This piece pulls and pushes an energy chain along with the carriage of a robot track, at a rate of 100 pieces a year. The carriage's top has M8 threads at x ±125, y 0 and 50, and ends at y 75; level with it, the chain's end bracket has M8 threads at x ±121, y 395 and 435, and a comb that ties the lines hangs from two M6 screws at x ±60, y 305. Nineteen lines, 214 mm wide side by side, come out of the chain below this level and must rise to plugs above the carriage between y 75 and 290, while the chain, which rests on its own glides, pulls with up to 1 kN along a line 32 mm below the two top faces.

Both seats are level, so the link can be one flat plate, laid on top and screwed down from above. It is laser-cut from S235, tapped in a jig and coated.

The lines decide the shape. They leave the chain underneath and have to come up, so the middle is cut out 210 mm wide, open toward the carriage; the outermost lines move in by about 2 mm to pass. Two legs 40 mm wide remain, in line with the screws, and a full-width head holds the chain bracket and the comb.

The chain's weight is on its glides, so only the offset pull bends the legs. At 8 mm thickness the lever to mid-plate is 36 mm: 1,000 N × 36 mm / (2 × 331 mm³) = 54 MPa beside the screw holes. The same 8 mm gives the comb's M6 screws enough thread without nuts. The cut-out's inner corners have a 15 mm radius, but this doesn't spare the cable jackets: as drawn, the cut-out's upper and lower edges are sharp where the lines rise past them. They must be rounded to 1 mm before the plate is coated.

The part in OpenSCAD (millimetres):

```openscad
// Tow plate. Its underside is z = 0, and the brief's y 0 is y 345 here.

$fn = 96;

CLEAR = 9;  // clearance hole for M8
TAP = 6;    // M6 thread, right through

function grid(us, vs) = [for (u = us, v = vs) [u, v]];

TROUGH_SCREW_X = [-60, 60];
TOW_SCREWS = grid([-125, 125], [345, 395]);
TOW_T = 8;
CHAIN_START = 720;
CHAIN_SCREWS = grid([-121, 121], [CHAIN_START + 20, CHAIN_START + 60]);
COMB_Y = CHAIN_START - 70;
COMB_SCREWS = grid(TROUGH_SCREW_X, [COMB_Y]);

// A rectangle with corners of radius r
module rect(u0, u1, v0, v1, r) {
    offset(r = r)
        translate([u0 + r, v0 + r])
            square([u1 - u0 - 2 * r, v1 - v0 - 2 * r]);
}

module holes(d, at) {
    for (p = at)
        translate(p)
            circle(d = d);
}

// pulls the chain
linear_extrude(height = TOW_T)
    difference() {
        rect(-145, 145, 325, CHAIN_START + 80, 12);
        holes(CLEAR, concat(TOW_SCREWS, CHAIN_SCREWS));
        rect(-105, 105, 300, COMB_Y - 14, 15);
        holes(TAP, COMB_SCREWS);
    }
```
